This is the bottom cup of a small desk speaker that stands on a foam ring. Datum: desk centre, z up, front to −y, mm.

The body above ends at z 8.5 in an oval rim, 60.8×49.4, with a 1.2 wall. Its posts at (±13, −11) and (0, 5.2) take 2×8 tapping screws from below, which also pass through the circuit board. That board is 1.2 thick with its top at z 8.5, and has two screws of its own at (±23.3, −2). Its sockets must reach the rear wall. The USB-A socket's lip, 14.5 wide, dips 0.7 below the board's top at the rear centre. Charging plug and card, at −25° and 45° from +y toward +x, need finger or grip room.

A microphone in a rubber sleeve, 5.6 across and 2.8 long, listens forward at z 8.5 from y −21.8. The body's rim has the upper half of its 1 mm sound hole, at the front centre. The foot ring is 43.6×32.8 outside, 21×16 inside and 1 thick. We need 100,000 a year, for dry rooms.

The board decides this cup. It must sit well inside a lip at the front yet reach almost to the skin behind, where the sockets are. So the lip, 1.2 mm high and 0.15 mm clear of the body's wall, runs round the front only. Behind, a ledge at z = 7.3 mm carries the board and leaves a 1.6 mm rim.

I mould it in ABS, parted in a small groove at the seam. Three wells take the screw heads, and their 1.8 mm floors clamp the board against the body's posts. Two more bosses hold the board before the body goes on.

The microphone presses into a pocket about 0.3 mm narrower than its sleeve, behind the lower half of a 1 mm hole. The rear rim is notched 0.9 mm for the USB-A lip and cut flat for charging plug and card. A recess 0.5 mm deep locates the foot ring, which stands 0.5 mm proud.

The part in FreeCAD (millimetres):

```python
"""Base."""

import math

import FreeCAD as App
import Part
from FreeCAD import Vector

WALL = 1.8
DRAFT = 0.6
SLOPE = math.tan(math.radians(DRAFT))
PLAY = 0.15  # mouldings stray by 0.1
BOSS_D, PILOT_D, CLEAR_D, HEAD_ROOM_D, WELL_D = 4.6, 1.6, 2.2, 4.4, 6.8  # for 2 mm tapping screws
RIB = 1.2
LEAD = 0.4  # chamfer on what goes in first
LIP_H = 1.2
BOARD_T = 1.2
SEAM_Z = 8.5
OVAL_FULL = 0.6
SEAM_A = 30.4
SEAM_B = 24.7
RIM = 1.2
PINHOLE_D = 1
FOOT_T, FOOT, FOOT_HOLE = 1, (21.8, 16.4), (10.5, 8)
BASE_ROWS = [(FOOT_T / 2, 23, 17.5), (1.4, 26, 20.3), (4.2, 28.8, 23), (SEAM_Z, SEAM_A, SEAM_B)]
BASE_RIM, LEDGE_RIM, SEAM_GROOVE = 2.6, 1.6, 0.25
BASE_ROOM = [(2.4, 23, 17.6), (3.1, 25.2, 19.6), (5.2, 27.1, 21.4), (SEAM_Z, SEAM_A - BASE_RIM, SEAM_B - BASE_RIM)]
LEDGE_Y = 3  # the base has its lip in front of this, and a ledge for the board behind it
POSTS = [(-13, -11), (13, -11), (0, 5.2)]
BOARD_Z = SEAM_Z - BOARD_T
BOARD_SCREWS = [(-23.3, -2), (23.3, -2)]
USB_A = dict(angle=0, w=15.1, h=6.7, back=0.4)  # USB 2.0 type A: plug 12 x 4.5, shell 13.1 x 5.7, lips 14.5 x 7.1
USB_C = dict(angle=-25, w=9.4, h=3.7, back=0.95)  # USB type C: shell 8.94 x 3.26
CARD = dict(angle=45, w=11.6, h=1.8, back=3.7)  # microSD: card 15 x 11 x 1
USB_FLARE = 0.7
PLUG_FLAT = 0.7
PLUG_FLAT_W = 14
SLEEVE_D = 5.6
SLEEVE_L = 2.8
MIC_Y = -21.8
Y, Z = Vector(0, 1, 0), Vector(0, 0, 1)


def quarter(a, b, full):
    return [(0, b), (full * a, b), (a, full * b), (a, 0)]


def oval(z, a, b, grow=0.0):
    a, b = a + grow, b + grow
    turn = [quarter(a, b, OVAL_FULL), quarter(a, -b, OVAL_FULL)[::-1], quarter(-a, -b, OVAL_FULL), quarter(-a, b, OVAL_FULL)[::-1]]
    edges = []
    for points in turn:
        curve = Part.BezierCurve()
        curve.setPoles([Vector(x, y, z) for x, y in points])
        edges.append(curve.toShape())
    return Part.Wire(edges)


def barrel(rows, grow=0.0):
    return Part.makeLoft([oval(*row, grow) for row in rows], True, False, False, 8)


def oval_plate(z0, z1, a, b, grow=0.0):
    return Part.Face(oval(z0, a, b, grow)).extrude(Z * (z1 - z0))


def boss(tip, way, d, length):
    """A boss or a cored hole: d across at its tip, widening by the draft along way."""
    return Part.makeCone(d / 2, d / 2 + SLOPE * length, length, tip, way)


def pilot(mouth, way, depth, d=PILOT_D):
    """A cored hole for a tapping screw."""
    return Part.makeCone(d / 2, d / 2 - SLOPE * depth, depth, mouth, way)


def rod(start, way, d, length):
    return Part.makeCylinder(d / 2, length, start, way)


def rib(tip, way, w, h, length):
    """A rib: w along x by h along y at its tip, widening by the draft along way (up or down)."""
    more = SLOPE * length
    x, y = w / 2, h / 2
    shape = Part.makeWedge(-x, 0, -y, -y - more, -x - more, x, length, y, y + more, x + more)
    shape.Placement = App.Placement(tip, App.Rotation(Y, way))
    return shape


def port(socket):
    """The place on the base seam that looks out at the socket's angle; its own +y points outward."""
    turn = App.Rotation(Z, -socket["angle"])
    out = turn.multVec(Y)
    seam = max((p for edge in oval(SEAM_Z, SEAM_A, SEAM_B).Edges for p in edge.discretize(Number=401)), key=out.dot)
    return App.Placement(seam, turn)


def port_notch(socket, w, inner, h):
    """A notch from the base seam down to h (negative), w wide at its end, from 'inner' out through the wall."""
    notch = rib(Vector(0, (inner + 3) / 2, h), Z, w, 3 - inner, -h)
    notch.Placement = port(socket) * notch.Placement
    return notch


def usb_relief():
    """The notch in the base's rim for the USB-A socket's lower lip."""
    return port_notch(USB_A, USB_A["w"], -4, -USB_FLARE - 0.2)


cradle_l, cradle_top = SLEEVE_L + 2, SEAM_Z + SLEEVE_D / 2

ledge = oval_plate(BOARD_Z, SEAM_Z, SEAM_A, SEAM_B, -LEDGE_RIM)
ledge = ledge.common(Part.makeBox(80, 40, 20, Vector(-40, LEDGE_Y, 0)))
room = barrel(BASE_ROOM).fuse(ledge).removeSplitter()
room = room.cut([boss(Vector(x, y, BOARD_Z), -Z, WELL_D, 6) for x, y in POSTS])
room = room.cut([boss(Vector(x, y, BOARD_Z), -Z, BOSS_D, 6) for x, y in BOARD_SCREWS])

lip = oval_plate(SEAM_Z, SEAM_Z + LIP_H - LEAD, SEAM_A, SEAM_B, -RIM - PLAY)
lip = lip.fuse(barrel([(SEAM_Z + LIP_H - LEAD + up, SEAM_A - up, SEAM_B - up) for up in (0, LEAD)], -RIM - PLAY)).removeSplitter()
lip = lip.cut(oval_plate(SEAM_Z, SEAM_Z + LIP_H, SEAM_A, SEAM_B, -BASE_RIM + 0.03))
lip = lip.common(Part.makeBox(80, 40, 20, Vector(-40, LEDGE_Y - 0.5 - 40, 0)))

base = barrel(BASE_ROWS)
base = base.cut(oval_plate(SEAM_Z - SEAM_GROOVE, SEAM_Z, SEAM_A, SEAM_B, 1).cut(oval_plate(0, SEAM_Z, SEAM_A, SEAM_B, -0.3)))
base = base.cut(room)
base = base.fuse(lip).removeSplitter()
cradle = rib(Vector(0, MIC_Y + SLEEVE_L / 2, cradle_top), -Z, SLEEVE_D + 2, cradle_l, cradle_top - 2)  # holds the microphone
cradle = cradle.common(barrel(BASE_ROWS, -0.8).fuse(oval_plate(SEAM_Z, cradle_top, SEAM_A, SEAM_B, -1)))
base = base.fuse(cradle).removeSplitter()
base = base.cut(rib(Vector(0, MIC_Y + SLEEVE_L / 2, SEAM_Z - SLEEVE_D / 2 - 1.5), Z, SLEEVE_D - 0.35, SLEEVE_L - 0.1, 9))
base = base.fuse(rib(Vector(0, MIC_Y + SLEEVE_L / 2, SEAM_Z - SLEEVE_D / 2), -Z, RIB, SLEEVE_L + 0.4, 2)).removeSplitter()  # stops it level with the pinhole
base = base.cut(rib(Vector(0, MIC_Y + SLEEVE_L, SEAM_Z - 1), Z, 3, 3, 6))  # for its leads

# the pinhole's lower half, and the way on to the microphone
r, y0 = PINHOLE_D / 2, MIC_Y + 0.5
half_round = Part.Arc(Vector(-r, y0, SEAM_Z), Vector(0, y0, SEAM_Z - r), Vector(r, y0, SEAM_Z)).toShape()
sides = Part.makePolygon([Vector(r, y0, SEAM_Z), Vector(r, y0, SEAM_Z + 4), Vector(-r, y0, SEAM_Z + 4), Vector(-r, y0, SEAM_Z)])
base = base.cut(Part.Face(Part.Wire([half_round] + sides.Edges)).extrude(Y * -5))

base = base.cut([usb_relief()] + [port_notch(socket, PLUG_FLAT_W, -PLUG_FLAT, -4) for socket in (USB_C, CARD)])
base = base.cut(oval_plate(0, FOOT_T, *FOOT, 0.2).cut(oval_plate(0, FOOT_T, *FOOT_HOLE, -0.2)))
for x, y in POSTS:
    base = base.cut([boss(Vector(x, y, BOARD_Z - WALL), -Z, HEAD_ROOM_D, 6), rod(Vector(x, y, BOARD_Z), -Z, CLEAR_D, 3)])
base = base.cut([pilot(Vector(x, y, BOARD_Z), -Z, 5.4) for x, y in BOARD_SCREWS])

result = base.removeSplitter()
Part.show(result)
```
